A rod on each side of a mower links the front lift shaft to the rear crank, so that all four corners of the deck rise together. The pins at its ends are 442 mm apart and sit in bought M10 forks, each threaded from 60 mm down to 40 mm from its pin, where the slot for the lever begins; the length must be adjustable at assembly to level the deck, and then locked. A jammed deck loads the rod with 1.6 kN in pull or push, and with 3.2 kN if the other side carries nothing; the place is wet and full of grass, and 400 rods are needed a year.

Push decides the diameter. A plain M10 stud has a core of 8.2 mm and over 442 mm buckles at about 2.3 kN, less than the 3.2 kN of the one-sided case. A 14 mm bar buckles at about 20 kN. So I take drawn C45 bar of 14 mm and turn down only the ends to M10 for the forks, then zinc plate it.

The rod is 356 mm long. Each end then starts 43 mm from its pin: 17 mm of thread are in the fork, and the tip stays 3 mm short of the slot, clear of the lever.

Each turned end is 35 mm long. Outside the fork 18 mm remain; a lock nut takes 8.4 mm, and the rest is for adjusting. Half a turn of a fork moves the length by 0.75 mm.

CAD program (FreeCAD, mm):

```python
"""Tie rod."""

import FreeCAD as App
import Part
from FreeCAD import Vector

LEAD_IN = 0.5
PIVOT_Y = (-360, 82)
FORK_ROD_FROM = 43
TIE_ROD = PIVOT_Y[1] - PIVOT_Y[0] - 2 * FORK_ROD_FROM
TIE_ROD_D = 14
TIE_ROD_END = 35


def half_section(profile):
    """Points (radius, z) as a face to revolve about z."""
    points = [Vector(x, 0, z) for x, z in profile]
    return Part.Face(Part.makePolygon(points + points[:1]))


r, end = TIE_ROD_D / 2, [(0, 0), (4, 0), (5, 1), (5, TIE_ROD_END)]
half = [*end, (r - LEAD_IN, TIE_ROD_END), (r, TIE_ROD_END + LEAD_IN)]
rod = half_section(half + [(x, TIE_ROD - z) for x, z in half[::-1]]).revolve(
    Vector(0, 0, 0), Vector(0, 0, 1), 360
)

result = rod
Part.show(result)
```
